Design the link between the shoulder and elbow drives of a 3 kg robot arm. We need 400 a year.

The two axes are parallel, 290 mm apart, and both output faces lie in one plane, the datum, facing the link. The drives' housings end 15 mm in front of it; leave 1 mm to them.
- Shoulder output: pilot Ø66, eight M4 on Ø56. The drive's body is Ø74; from 8 mm in front of the datum, screw heads and a flange widen it to Ø86.
- Elbow output: pilot Ø56, eight M4 on Ø46. Body Ø64, widening to Ø76 from 7 mm.

Each output has a 3 mm dowel on its screw circle, midway between two screws on the side away from the other axis, and a 4.5 mm harness comes through its centre. The harness, with a plug of 26 × 29 × 7 mm, lies on the link's far side under a plastic cover. Two clips with M3 screws hold the harness. The cover's rim is 20 mm behind the datum, with nine M2.5 screws 7.5 mm in from its edge: a pair 7 mm beyond the shoulder axis, pairs 76, 160 and 244 mm from that axis toward the elbow, and one at the elbow's end. Its round ends are R48, centred 10 mm from the shoulder axis toward the elbow, and R42, centred 4 mm beyond the elbow axis.

With the link upright, the base drive can twist it with 82 Nm.

Twist decides this part. The plastic cover adds no stiffness, so a 4 mm cast deck closes the section under it, and the harness lies on the deck. At mid-length the floor is 6 mm thick and the room between them 15 mm high. With about 1,500 mm² enclosed, 82 Nm gives 82,000 / (2 × 1,500 × 4) = 7 MPa in the deck, away from its openings.

A closed box with bent ends calls for a core, so it is sand cast in A356. The core stands in two Ø22 windows in the deck and in the wells over the hubs, Ø67 and Ø57. These wells also let a driver reach the output screws.

Each hub is milled to a 6 mm plate with a pilot and a Ø26 cable hole. Its pocket is stepped: narrow round the drive's body, wide round the flange and screw heads, which leaves more metal at the root. The dowel's hole is a radial slot, so the pilot alone centres. Both hubs face the same way and are milled in one set-up, which keeps the axes parallel.

The model, in build123d:

```python
"""Upper arm. The shoulder axis is Y, and the link runs along Z. The datum is the plane y = 67, and its front looks to -Y."""

import math
from dataclasses import dataclass
from functools import cache
from build123d import *

UPPER_ARM = 290
SEAM = 1  # gap between two links, and under each cover
SHOULDER_R = 47
ELBOW_R = 43
ARM_FACE, ARM_RIM, ARM_BACK, ARM_SWEEP, ARM_FULL = 62, 87, 29, 60, 0.19  # the inner face's crown sweeps into each hub over that length
ARM_HUBS = (46.5, 48, 10), (42.7, 42, -4)  # shoulder and elbow: the radius at the seam and at the rim, and how far that end leans toward the middle
ARM_BEND = ((35, 0, 0, 0, 0), (41, 0, 0, 0, 0), (47, 0, 0, 0, 0), (53, 0, 0, 0, 0),  # these form the core's print
            (59, 0, 0.04, 16, 0), (66, 0, 0.21, 29, 0), (73, 0, 0.46, 41, 0), (80, 0, 0.72, 52, 0), (87, 0, 1, 62, 0), (91, 12, 1, 73, 15), (92, 42, 1, 86, 40), (92, 88, 1, 104, 68))
ARM_ROOM = ((10, 76, 22), (28, 76, 31), (46, 71, 36), (68, 67, 38), (100, 67.5, 37), (145, 68, 36), (190, 67.5, 35), (224, 67, 34), (246, 71, 31), (264, 76, 26), (280, 76, 19))  # z, its floor's y, half its width
ARM_DECK, ARM_WINDOWS, WINDOW_D, WINDOW_PLAY = 4, (95, 175), 22, 1.5  # a deck under the cover closes the link's section; the core stands in the windows
ARM_SCREWS = (-17, 66, 150, 234)
ARM_CLIPS = (52, 218)
SCREW_INSET = 7.5
CLIP_X = 7
PRINT = 16
HUB_PLATE, HUB_HOLE, PILOT, HUB_CAST = 6, 26, 2, 8
SEAL_SEAT = 1.5
LEAD = 0.4
REGISTER_FIT = 0.02
OUTER_FLANGE = 5
CASE_FLANGE = 4
GLAND_H = 1.2
STATOR_SEAT = 11
END_TURN = 3.5
SHIELD_T = 7
BRAKE_H = 13
READER_H = 5
REAR_W = 4
PILLAR_H = 23
BOARD_T = 1.6
PITCH = {2.5: 0.45, 3: 0.5, 4: 0.7, 5: 0.8, 6: 1}
CLEAR = {2.5: 2.9, 3: 3.4, 4: 4.5, 5: 5.5}
HEAD = {2.5: 4.5, 3: 5.5, 4: 7, 5: 8.5}
DOWEL_D = 3
DOWEL_SLOT = 0.6


@dataclass(frozen=True)
class Size:
    """A size of drive, named after its strain wave gear."""

    name: int
    ratio: int
    ring: int  # outside diameter of the circular spline
    teeth: float  # its width
    ring_circle: int
    ring_count: int
    bearing: int  # height of the output bearing
    cup: float  # length of the flexspline
    cup_d: float
    cup_circle: float  # of its eight screws
    cup_screw: int
    cup_grip: int  # their length
    count: int  # screws in the output face
    bolts: int  # screws into the housing
    stack: int
    rotor_d: int
    watts: int
    rated: int
    peak: int
    brake: float  # N m, which the gear bears at its output
    brake_watts: float
    grams: tuple  # circular spline, flexspline, wave generator, outer ring, inner ring, stator, rotor

    case_d = property(lambda g: g.ring + 4)
    bolt_circle = property(lambda g: g.ring + 10)
    flange_d = property(lambda g: g.ring + 16)
    seal_r = property(lambda g: g.flange_d / 2 + SEAL_SEAT)
    register_d = property(lambda g: g.ring - REGISTER_FIT)
    pilot_d = property(lambda g: g.ring - 4)
    out_circle = property(lambda g: g.ring - 14)
    stator_d = property(lambda g: g.ring - 6)
    pocket_d = property(lambda g: g.ring_circle - 5)
    shield_circle = property(lambda g: g.ring - 1)
    boss_d = property(lambda g: g.cup_circle + HEAD[g.cup_screw] + 1.5)
    bolts_at = property(lambda g: 180 / g.bolts)
    out_at = property(lambda g: 90 - 180 / g.count)
    shoulder = property(lambda g: g.bearing + CASE_FLANGE)
    ring_back = property(lambda g: g.bearing + g.cup)
    ring_front = property(lambda g: g.ring_back - g.teeth)
    register = property(lambda g: (g.teeth - GLAND_H) / 2)
    front_ball = property(lambda g: g.ring_back + 2)
    stator_z = property(lambda g: g.ring_back + STATOR_SEAT)
    case_end = property(lambda g: g.stator_z + g.stack + END_TURN + 1)
    brake_z = property(lambda g: g.case_end + SHIELD_T)
    brake_back = property(lambda g: g.brake_z + BRAKE_H)
    tube_end = property(lambda g: g.brake_back + READER_H + REAR_W)
    board_z = property(lambda g: g.brake_z + PILLAR_H)
    board_top = property(lambda g: g.board_z + BOARD_T)


MEDIUM = Size(17, 100, 60, 6.5, 54, 16, 15, 26.5, 43.5, 20.5, 4, 10, 8, 8, 11, 34, 150, 31, 54, 0.45, 3.5, (65, 26, 62, 110, 265, 140, 52))
LARGE = Size(20, 120, 70, 7.5, 62, 16, 16, 29, 51, 24, 5, 10, 8, 12, 16, 41, 240, 60, 82, 0.8, 5, (100, 36, 100, 135, 400, 260, 125))


@dataclass(frozen=True)
class Cap:
    """The cap on a drive's housing. Only its radius is used here."""

    r: float
    top: float
    slant: float
    edge: float
    rim: tuple
    circle: float  # of its three screws
    lugs: tuple  # (angle, z) of their seats in the drive's housing
    rib: float = 6.8  # the width of what ties a post to the wall
    dome: float = 400  # the crown's radius


SHOULDER_CAP = Cap(SHOULDER_R, 120, 11, 4, ((-60, 123), (25, 101), (30, 88), (60, 88)), 82, ((270, 111), (17, 101), (163, 101)), 2)
ELBOW_CAP = Cap(ELBOW_R, 121.5, 11, 4, ((-60, 123), (22, 102), (27, 89), (60, 89)), 72, ((270, 112), (20, 101), (160, 101)), 2)


def frame(origin, x, z):
    return Plane(origin, x_dir=x, z_dir=z).location


X, Y, Z = Vector(1, 0, 0), Vector(0, 1, 0), Vector(0, 0, 1)
ARM_OUT = 67


@dataclass(frozen=True, eq=False)
class Joint6:
    """An axis. The drive's case sits in one link; its output is bolted to the other."""

    name: str
    size: Size
    housing: str
    at: Location  # the drive in the housing's frame
    hub: str
    out: Location  # its output in the other link's frame; the cables leave along +y
    mouth: float  # z of the housing's end face
    limit: int
    speed: int
    cap: Cap = None


J2 = Joint6("J2", LARGE, "column", frame((0, ARM_OUT, 0), X, -Y), "upper arm", frame((0, ARM_OUT, 0), X, -Y), 15, 135, 180, SHOULDER_CAP)
J3 = Joint6("J3", MEDIUM, "elbow", frame((0, ARM_OUT, 0), -X, -Y), "upper arm", frame((0, ARM_OUT, UPPER_ARM), -X, -Y), 15, 150, 180, ELBOW_CAP)
ARM_START = ARM_HUBS[0][2]
ARM_ENDS = ARM_HUBS[0][1], ARM_HUBS[1][1], UPPER_ARM - ARM_START - ARM_HUBS[1][2]
ARM_AXES = -ARM_START, UPPER_ARM - ARM_START  # J2 and J3, along the cover
ARM_COVER = frame((0, ARM_RIM, ARM_START), Z, Y)  # a long cover's frame: x along the link, z out of its rim
STANDING = (Align.CENTER, Align.CENTER, Align.MIN)


def polar(r, degrees):
    return r * math.cos(math.radians(degrees)), r * math.sin(math.radians(degrees))


def circle_of(d, count, start=0.0):
    return [polar(d / 2, start + 360 * k / count) for k in range(count)]


def spots(points, z=0.0):
    return Locations(*[(x, y, z) for x, y in points])


def half_section(points):
    """A sketch to revolve about Z, from (r, z) corners; a third number rounds that corner."""
    with BuildSketch(Plane.XZ) as section:
        Polygon(*[p[:2] for p in points], align=None)
        for p in points:
            if len(p) > 2:
                fillet(section.vertices().sort_by_distance((p[0], p[1], 0))[0], p[2])
    return section.sketch


def turned(*points):
    with BuildPart() as part:
        revolve(half_section(points), Axis.Z)
    return part.part


def sleeve(inner, outer, z0, z1):
    return turned((inner, z0), (outer, z0), (outer, z1), (inner, z1))


def drilled_depth(size, depth):
    return depth + 2 * PITCH[size]


@cache
def tapped(size, depth, way=-1):
    """A blind thread from z = 0, with the drilled hole under it."""
    core, floor = (size - PITCH[size]) / 2, drilled_depth(size, depth)
    return turned((0, 0), (size / 2, 0), (size / 2, way * depth), (core, way * depth), (core, way * floor), (0, way * floor))


def drill(points, d, z0, z1, at=Location()):
    with Locations(at), spots(points, z0):
        Cylinder(d / 2, z1 - z0, align=STANDING, mode=Mode.SUBTRACT)


def tap(points, size, z, depth, way=-1, at=Location()):
    with Locations(at), spots(points, z):
        add(tapped(size, depth, way), mode=Mode.SUBTRACT)


def cover_screws(ends, stations):
    """Pairs along the edges, and one at each end. A pair in the first round end takes the place of that end's."""
    r0, r1, length = ends[0] - SCREW_INSET, ends[1] - SCREW_INSET, ends[2]
    sides = [(x, side * (math.sqrt(r0 ** 2 - x ** 2) if x < 0 else r0 + (r1 - r0) * x / length)) for x in stations for side in (1, -1)]
    return ([(-r0, 0)] if stations[0] > 0 else []) + sides + [(length + r1, 0)]


def pocket_step(j):
    """(r, z) of the step in an upper arm's hub: behind the heads of the drive's screws, the pocket clears only the bearing's body."""
    return j.size.bolt_circle / 2 - 2.4, j.size.bearing - OUTER_FLANGE - 4


def hub_pocket(j, r, stock, plate=HUB_PLATE):
    """The pocket that a drive's output seats in, with its pilot and the cables' hole."""
    g, face = j.size, j.mouth - SEAM + stock
    pocket, pilot, hole = g.flange_d / 2 + 0.6 - stock, g.pilot_d / 2 - stock, HUB_HOLE / 2 - stock
    floor, step = pocket_step(j) if j.hub == "upper arm" else (None, None)
    if stock:
        pocket = floor - stock if floor else pocket
        wall = [(pilot, PILOT + stock), (pocket, PILOT + stock, 2.5)]
    else:
        wall = [(pilot, PILOT - LEAD), (pilot + LEAD, PILOT), *([(floor, PILOT), (floor, step), (pocket, step)] if floor else [(pocket, PILOT)])]
    return j.out * turned((0, -plate - 3), (hole, -plate - 3), (hole, stock), (pilot, stock), *wall, (pocket, face), (r, face), (r, 45), (0, 45))


def out_points(g):
    return circle_of(g.out_circle, g.count, g.out_at)


def dowel_point(g):
    return [polar(g.out_circle / 2, 270)]


def back_face_d(g):
    return g.out_circle + HEAD[4] + 1


def dowel_slot(point, depth):
    """Radial, so that the dowel only clocks the piece and the pilot alone centres it."""
    with BuildPart() as slot:
        with BuildSketch(), Locations(*point):
            SlotCenterToCenter(DOWEL_SLOT, DOWEL_D, rotation=90)
        extrude(amount=depth)
    return slot.part


def machine_hub(j):
    drill([(0, 0)], back_face_d(j.size), -HUB_PLATE - 2, -HUB_PLATE, j.out)
    drill(out_points(j.size), CLEAR[4], -HUB_PLATE, 0, j.out)
    add(j.out * dowel_slot(dowel_point(j.size), -HUB_PLATE), mode=Mode.SUBTRACT)


def oval(crown, side, back, half, full):
    """A section through the (y, z) of its crown, its widest line and its back. Each half is an ellipse, filled out at its shoulders by that share, and still drafted from its tip."""
    middle, halves = Vector(0, *side), []
    for tip, way, share in zip((crown, back), (1, -1), full):
        out = Vector(0, *tip) - middle
        points = [middle + (X * way * half * c + out * s * (1 - share * abs(c) / 4)) * (1 + share * (q + q * q) / 2) for c, s in circle_of(2, 24)[:13] for q in [(2 * s * c) ** 2]]
        halves.append(Edge.make_spline(points, [out * math.pi / 12, out * -math.pi / 12], parameters=list(range(13)), scale=False))
    return Wire(halves)


def arm_half(z):
    """Half the upper arm's width, along its straight edges."""
    return ARM_ENDS[0] + (ARM_ENDS[1] - ARM_ENDS[0]) * (z - ARM_START) / ARM_ENDS[2]


def arm_bend(hub, axis, way):
    """The sections from one hub toward the link's middle."""
    (seam_r, rim_r, lean), seam, sections = hub, ARM_OUT - J2.mouth + SEAM, []
    for y, along, share, turn, back in ARM_BEND:
        z = axis + way * (lean * share + along)
        half = arm_half(z) if along else seam_r + (rim_r - seam_r) * share
        (run, sunk), (behind, raised) = polar(1, turn), polar(half + (ARM_BACK - half) * back / 90, back)
        sunk = sunk if turn < 90 else 1
        crown = min(y, seam) + (ARM_FACE - seam) * sunk, axis + way * (seam_r + ARM_SWEEP * (1 - run))
        sections.append(oval(crown, (y, z), (y + raised, z - way * behind), half, (ARM_FULL * sunk ** 4, 0)))
    return sections


@cache
def arm_tube():
    y, z = ARM_BEND[-1][0], UPPER_ARM / 2
    middle = oval((ARM_FACE, z), (y, z), (y + ARM_BACK, z), arm_half(z), (ARM_FULL, 0))
    return Solid.make_loft([*arm_bend(ARM_HUBS[0], 0, 1), middle, *arm_bend(ARM_HUBS[1], UPPER_ARM, -1)[::-1]])


def arm_windows():
    """(x, radius) of the openings in the deck: the wells over each hub's screws, and for the core's prints."""
    wells = [(x, back_face_d(j.size) / 2 + WINDOW_PLAY) for x, j in zip(ARM_AXES, (J2, J3))]
    return wells + [(x, WINDOW_D / 2) for x in ARM_WINDOWS]


def clip_points(stations):
    return [(x, CLIP_X) for x in stations]


def arm_room(stock):
    """A flat channel under the deck, which runs into the well over each hub."""
    top, well = ARM_RIM - ARM_DECK, ARM_OUT + HUB_CAST - ARM_RIM
    with BuildPart() as room:
        add(Solid.make_loft([oval((floor, z), ((floor + top) / 2 + 1, z), (top, z), half, (0.1, 0.14)) for z, floor, half in ARM_ROOM]))
        for x, r in arm_windows():
            with Locations(ARM_COVER * Pos(x, 0)):
                add(turned((0, well), (r, well, 2), (r, 2 * PRINT), (0, 2 * PRINT)) if x in ARM_AXES else sleeve(0, r, -ARM_DECK - 3, 2 * PRINT))
        add([hub_pocket(j, j.cap.r + 6, stock) for j in (J2, J3)])
    return room.part


with BuildPart() as arm:
    add(arm_tube())
    split(bisect_by=Plane(ARM_COVER), keep=Keep.BOTTOM)
    add(arm_room(0), mode=Mode.SUBTRACT)
    for j in J2, J3:
        machine_hub(j)
    tap(cover_screws(ARM_ENDS, ARM_SCREWS), 2.5, 0, 6.5, at=ARM_COVER)
    drill(clip_points(ARM_CLIPS), 3, -ARM_DECK - 1, 0, ARM_COVER)

result = arm.part
```
